Please design the floor of a suction channel on top of a cleaning tool. It must carry dirty water over the seam of a two-part body without a leak, and users look through it.

Datum: x rearward, z up, seam at y = 0.
- Body deck below: z 233.7 at x = 0, falling 13.7° to the rear. In front a ramp rises from (−25, 240) to the lip at (−31, 247.3).
- Rear: it is glued over the top of a duct wall that drops from (74.5, 212.6) toward (88.3, 168.3), and to a clear rear cover. From x 71 on, that cover's roof underside lies 1.9 mm below the removable cover's, and its sides leave a half width of 18.7 or more.
- Removable clear cover above: roof underside z 244.1 at x = 0, falling 14.2° and arched across at a radius of about 600 mm; between the floor's side walls it is 1.2 mm thicker inward from x −32 to 19. Its side walls leave a half width of 41.3 at x −35 and 19.6 at x 69.5, and need room to flex inward at the front.
- The cover's two vanes stand on the floor at y = ±13, x −17 to 31.5.

Load: 25 kPa vacuum in the channel. Mild detergent. 50,000 a year.

Vacuum lifts this floor off the deck, so it has to be stiff as well as clear. I take polycarbonate, injection moulded in a polished tool, with 1.5 mm walls.

The cover's vanes hold the floor down where it is widest. Behind them it spans about 50 mm. As a strip on its own it sees 0.025 × 50² / 8 × 6 / 1.5² = 21 MPa. That is well below the material's yield of about 60 MPa, but yield isn't the limit here: under stress, polycarbonate crazes in detergent far sooner, so I keep it to about 10 MPa. The floor isn't a strip on its own, as the vanes' ends hold it in front and the glued apron behind. As a square plate held at its four edges it sees about 0.287 × 0.025 × 50² / 1.5² = 8 MPa. The detergent has still to be tried on a moulded tray under vacuum.

Floor and side walls are one piece, so no joint crosses the seam. The sides lean 1° for release and follow the cover's taper with room for it to flex. They end 0.05 mm under the roof. At the front the floor climbs the ramp and stops 0.5 mm below the lip, so water steps down onto it. At the rear an apron turns down over the duct wall to z 206, which gives the glue a lap.

The part in FreeCAD (millimetres):

```python
"""Tray."""

from math import hypot, radians, tan

import FreeCAD as App
import Part
from FreeCAD import Vector

PLAY = 0.1
SLOPE = 13.5
LIP_Z = 247.3
BAND_NOSE = (-34.5, 44.5, 241.5)
COVER_WALL = 1.8
ROOF_Z = 246
ROOF_SLOPE = 14.2
ROOF_R = 600
COVER_END = [(73.4, 217.4), (70.4, 227.5)]
HOOD_Z, HOOD = 210, [(-37, 0), (-35.5, -43.8), (100, -15.1), (100, 15.1), (-35.5, 43.8)]  # plan (x, y) of the top cover, carried down to HOOD_Z
TRAY, TRAY_WALL, CLOSE = [(-35, 39.9), (69.5, 18.7), (82, 18.5)], 1.5, 0.05  # (x, half width) of the channel's floor; CLOSE is the gap of its laps
TRAY_SIDE, TRAY_LIP = [(-33.8, 206), (79.5, 206), (78.5, 255), (-32.9, 255)], LIP_Z - 0.5
RAMP_FOOT, DUCT_FLOOR = (-25, 240), [(88.3, 168.3), (75.3, 210), (67.5, 235)]  # the lip's back and the passage's front wall, on which the tray's ends lie


def seat_z(x):
    return BAND_NOSE[2] - (x - BAND_NOSE[0]) * tan(radians(SLOPE))


def hood_y(x):
    """Half the top cover's width on its seat."""
    (x0, y0), (x1, y1) = HOOD[-1], HOOD[-2]
    return y0 + (x - x0) * (y1 - y0) / (x1 - x0) - (seat_z(x) - HOOD_Z) * tan(radians(1))


def deck_z(x):
    """Height of the seat's ridge."""
    return seat_z(x) + 0.3 * hood_y(x) / hood_y(70)


def meet(*lines):
    """The points where each line (start, end, shift to its left) meets the next."""
    forms = []
    for (x0, y0), (x1, y1), shift in lines:
        length = hypot(x1 - x0, y1 - y0)
        a, b = (y0 - y1) / length, (x1 - x0) / length
        forms.append((a, b, a * x0 + b * y0 + shift))
    points = []
    for (a, b, c), (d, e, f) in zip(forms, forms[1:]):
        det = a * e - d * b
        points.append(((c * e - f * b) / det, (a * f - d * c) / det))
    return points


def polygon_face(points):
    return Part.Face(Part.makePolygon([*points, points[0]]))


def prism(points, depth=46):
    """A side outline, drawn out from the centre plane to both sides."""
    outline = [Vector(x, -depth, z) for x, z in points]
    return polygon_face(outline).extrude(Vector(0, 2 * depth, 0))


def roof(inset=0):
    """All that lies under the covers' arched roof."""
    # laid over from upright, so that the cylinder's seam is at the bottom
    barrel = Part.makeCylinder(ROOF_R - inset, 300, Vector(ROOF_R, 0, -150))
    barrel.rotate(Vector(0, 0, 0), Vector(0, 1, 0), 90 + ROOF_SLOPE)
    barrel.translate(Vector(0, 0, ROOF_Z))
    return barrel


def tray_form(inset=0, lean=1):
    """The tray's plan as a solid whose sides lean in by so many degrees."""
    base, height = 200, 60
    half = [(x, y - inset + (seat_z(x) - base) * tan(radians(lean))) for x, y in TRAY]
    path = [(half[0][0], 0), *half, (half[-1][0], 0)]
    shift = -height * tan(radians(lean))
    top_half = meet(*[(a, b, shift) for a, b in zip(path, path[1:])])

    def ring(points, z):
        return [Vector(x, y, z) for x, y in points] + [Vector(x, -y, z) for x, y in points[::-1]]

    low, high = ring(half, base), ring(top_half, base + height)
    outlines = [low, high]
    for i in range(len(low)):
        j = (i + 1) % len(low)
        outlines.append([low[i], low[j], high[j], high[i]])
    return Part.Solid(Part.Shell([polygon_face(points) for points in outlines]))


def under_tray(top, grow=0):
    """All that lies under the lip, the deck and the duct's front wall."""
    corners = meet(
        ((-60, top), (110, top), 0),
        ((-31, LIP_Z), RAMP_FOOT, grow),
        ((-30, deck_z(-30)), (70, deck_z(70)), grow),
        (DUCT_FLOOR[1], DUCT_FLOOR[0], grow + CLOSE),
        ((-60, 180), (110, 180), 0),
    )
    return prism([(-60, 180), (-60, top), *corners], 60)


def tray_under(inset):
    """The tray's outside, up to a cover's roof."""
    body = tray_form().common(roof(inset))
    edges = [
        edge
        for face in body.Faces
        if isinstance(face.Surface, Part.Cylinder)
        for edge in face.Edges
        if abs(edge.CenterOfMass.y) > 10
    ]
    return body.makeFillet(0.6, edges)


def make_tray():
    """A one-piece floor with side walls. It carries the dirty water over the shells' seam and down into the duct."""
    end = COVER_END[1][0] - PLAY
    channel = tray_form(TRAY_WALL, -1).cut(under_tray(TRAY_LIP, TRAY_WALL))
    return (
        tray_under(COVER_WALL + CLOSE)
        .common(prism([(-45, 190), (end + 1, 190), (end - 1, 275), (-45, 275)]))
        .fuse(tray_under(2 * (COVER_WALL + CLOSE)))
        .removeSplitter()
        .cut(channel)
        .cut(under_tray(LIP_Z + CLOSE))
        .common(prism(TRAY_SIDE))
        .removeSplitter()
    )


result = make_tray()
Part.show(result)
```
